This is the last double gear before the flywheel of a push-along toy. It runs free on a fixed 2 mm pin at about 5,000 rpm. Measure along the pin from the face of the left boss.

- Driver: 29 teeth, module 0.5, from 5.3 to 7.4, 9.95 mm from your axis. You turn 2.9 times as fast.
- Driven: the flywheel's pinion, 10 teeth, module 0.5, shifted outward by 0.4 module, with teeth from 8.2 to 12.1, 9.7 mm away. It turns 2.8 times as fast as you.
- Right boss: 4.2 mm across where it ends, at 9.2. The gearbox wall behind it is at 10.3.
- Another gear fills 0.2 to 4.2, and its rim comes within 2.4 mm of your axis.

The flywheel slips at about 9 mN m, which is 25 mN m on your gear. Pressure angle 20°, greased for life, 200,000 a year.

The ratios give ten teeth for the driver and 28 for the flywheel's pinion, both of module 0.5. Moulded as one piece in acetal, with both sets of teeth in the same half of the tool, they run true to each other, which matters at 5,000 rpm.

The pinion spans 5.3 to 8.2 mm and is shifted outward by 0.4 module, which thickens its roots. It takes 25 / 2.5 = 10 N. The wheel sees under 4 N, so 1.6 mm of width is enough.

To the left, the neighbour's rim leaves 2.4 mm. A hub of 1.95 mm radius passes it and reaches the left boss, so the gear bears over 8.8 mm of pin and cannot rock.

The right boss ends at 9.2, inside the wheel's own thickness. The wheel therefore has a recess 5 mm across and 0.8 deep, whose floor runs against the boss. The recess takes up the middle of the face, so three gates feed the wheel in a ring beside it. The bore is 2.15 mm.

CAD program (build123d, mm):

```python
"""Step-up gear. Its z runs along the pin toward the right boss, and z = 0 lies 5 mm from the face of the left boss."""

import math
from build123d import *

DRAFT = 1
RUN = 0.15
PIN_DRAFT = 0.6
FINE_MODULE = 0.5
PRESSURE_ANGLE = 20
THINNING = 0.05
ADDENDUM, DEDENDUM, ROOT_ROUND = 1.1, 1.45, 0.5  # in modules
STEP_TEETH = 28
PINION_TEETH = 10
PINION_SHIFT, PINION_ADDENDUM = 0.4, 1.34
ROW_X, FIRST_X, STEP_X = (-4.8, -0.8), (0.3, 2.4), (3.2, 4.8)  # the three planes of the train, further apart than the gears can float and rock
PIN_HUB_X = (ROW_X[0], 4)  # the hub of a gear on a pin reaches from boss to boss, so that it can't rock into the next plane
STEP_RECESS_R = 2.5  # the boss of the step-up gear's pin reaches into its wheel
GEAR_HUB_R = 1.95
PIN_D = 2


def polar(r, angle, about=(0, 0)):
    return (about[0] + r * math.cos(math.radians(angle)), about[1] + r * math.sin(math.radians(angle)))


def slope(angle):
    return math.tan(math.radians(angle))


def post(at, r, z0, z1, draft=DRAFT):
    """A round boss or hole of radius r at z0, which narrows toward z1."""
    base = Plane((*at, z0), x_dir=(1, 0, 0), z_dir=(0, 0, z1 - z0))
    height = abs(z1 - z0)
    return Solid.make_cone(r, r - height * slope(draft), height, base) if draft else Solid.make_cylinder(r, height, base)


def bore(at, d, z0, z1):
    return post(at, d / 2, z0, z1, 0)


def tip_r(teeth, module):
    return module * (teeth / 2 + (PINION_ADDENDUM if teeth == PINION_TEETH else ADDENDUM))


def toothed(teeth, module, z0, z1):
    """Involute spur teeth with fully rounded roots, the first on +x."""
    shift, angle = (PINION_SHIFT if teeth == PINION_TEETH else 0), math.radians(PRESSURE_ANGLE)
    pitch = module * teeth / 2
    base, root, tip = pitch * math.cos(angle), pitch - module * (DEDENDUM - shift), tip_r(teeth, module)
    thickness = module * (math.pi / 2 + 2 * shift * math.tan(angle)) - THINNING

    def half(r):
        roll = math.acos(min(base / r, 1))
        return math.degrees(thickness / 2 / pitch + math.tan(angle) - angle - math.tan(roll) + roll)

    foot = root + module * ROOT_ROUND
    radii = [foot + (tip - foot) * t for t in (0, 0.15, 0.3, 0.5, 0.75, 1)]
    edges = []
    for k in range(teeth):
        mid, step = 360 * k / teeth, 360 / teeth
        edges += [Edge.make_spline([Vector(polar(r, mid + way * half(r))) for r in radii]) for way in (-1, 1)]
        edges.append(Edge.make_three_point_arc(*[polar(tip, mid + way * half(tip)) for way in (-1, 0, 1)]))
        edges.append(Edge.make_three_point_arc(polar(foot, mid + half(foot)), polar(root, mid + step / 2), polar(foot, mid + step - half(foot))))
    return Solid.extrude(Face(Wire(edges)), (0, 0, z1 - z0)).moved(Location((0, 0, z0)))


def hub(r, z0, z1):
    return post((0, 0), r, z0, z1, PIN_DRAFT)


with BuildPart() as part:
    add([toothed(STEP_TEETH, FINE_MODULE, *STEP_X), toothed(PINION_TEETH, FINE_MODULE, FIRST_X[0], STEP_X[0]), hub(GEAR_HUB_R, FIRST_X[0], PIN_HUB_X[0])])
    add([post((0, 0), STEP_RECESS_R, STEP_X[1], PIN_HUB_X[1]), bore((0, 0), PIN_D + RUN, *PIN_HUB_X)], mode=Mode.SUBTRACT)

result = part.part
```
